- Shields two leads where they come out of the front of a sensor head, beside the wafer.
- Datum: centre of the lead hole on the head's upright front face; x to the right, z up.
- The grommet in that hole is 24 mm across and stands 2 mm out.
- Leads: two, 3.4 mm thick, at x 4.5. They turn left 8.5 mm out from the face and then run down.
- The wafer's centre lies to the right.
- One M3 thread is at x 1, z 18.3. The face ends at z 24.
- It must come off without unplugging the leads.
- Wiped clean, no load but a touch of the hand. 200 a year.

The leads turn left and down, so I leave those two sides open and close the top, the front and the right, toward the wafer. The hood can then be lifted straight off with the leads in place.

The grommet's 12 mm radius sets the size. Roof and right wall each clear it by 0.5 mm inside, which puts their outer faces 13.5 mm from the hole's centre. The hood is 25 mm wide. It stands 20 mm out, which leaves 8.8 mm between the leads and its front.

One piece of 1 mm 304 sheet is cut on the laser and bent. Roof and right wall fold back from the front, with a 0.5 mm relief where their bends would meet. A flange turns up from the roof against the head and takes the single screw. The piece is polished, with no coating to chip.

The part in CadQuery (millimetres):

```python
"""Cable hood. The centre of the lead hole on the head's face is at (-153, -33, 111); x is to the right, y into the head, z up."""

import cadquery as cq

CLEAR = {2: 2.4, 2.5: 2.9, 3: 3.4, 4: 4.5}
SHEET = 1
HEAD_Y = 32
HOOD_X, HOOD_Y, HOOD_Z, HOOD_FLANGE_Z, HOOD_SCREW = (-164.5, -139.5), -53, (99, 124.5), 133.3, (-152, 129.3)
RELIEF = 0.5

HOOD_BACK_Y, BEND = -HEAD_Y - SHEET, 2 * SHEET
HOOD_FRONT_TOP = HOOD_Z[1] - BEND - RELIEF

# Flange, top and front: bent at an inside radius of SHEET and an outside radius of BEND
hood = (
    cq.Workplane("YZ", origin=(HOOD_X[0], 0, 0))
    .moveTo(HOOD_BACK_Y, HOOD_FLANGE_Z)
    .lineTo(HOOD_BACK_Y, HOOD_Z[1] - SHEET + BEND)
    .tangentArcPoint((-BEND, -BEND))
    .lineTo(HOOD_Y + BEND, HOOD_Z[1] - SHEET)
    .tangentArcPoint((-SHEET, -SHEET))
    .lineTo(HOOD_Y + SHEET, HOOD_Z[0])
    .lineTo(HOOD_Y, HOOD_Z[0])
    .lineTo(HOOD_Y, HOOD_Z[1] - BEND)
    .tangentArcPoint((BEND, BEND))
    .lineTo(HOOD_BACK_Y - BEND, HOOD_Z[1])
    .tangentArcPoint((SHEET, SHEET))
    .lineTo(HOOD_BACK_Y - SHEET, HOOD_FLANGE_Z)
    .close()
    .extrude(HOOD_X[1] - BEND - HOOD_X[0])
)

# Front and right side
side = (
    cq.Workplane("XY", origin=(0, 0, HOOD_Z[0]))
    .moveTo(HOOD_X[0], HOOD_Y)
    .lineTo(HOOD_X[1] - BEND, HOOD_Y)
    .tangentArcPoint((BEND, BEND))
    .lineTo(HOOD_X[1], HOOD_BACK_Y - RELIEF)
    .lineTo(HOOD_X[1] - SHEET, HOOD_BACK_Y - RELIEF)
    .lineTo(HOOD_X[1] - SHEET, HOOD_Y + BEND)
    .tangentArcPoint((-SHEET, -SHEET))
    .lineTo(HOOD_X[0], HOOD_Y + SHEET)
    .close()
    .extrude(HOOD_FRONT_TOP - HOOD_Z[0])
)

# Screw hole in the flange
screw_hole = (
    cq.Workplane("XZ", origin=(HOOD_SCREW[0], HOOD_BACK_Y, HOOD_SCREW[1]))
    .circle(CLEAR[3] / 2)
    .extrude(SHEET)
)

result = hood.union(side).cut(screw_hole)
```
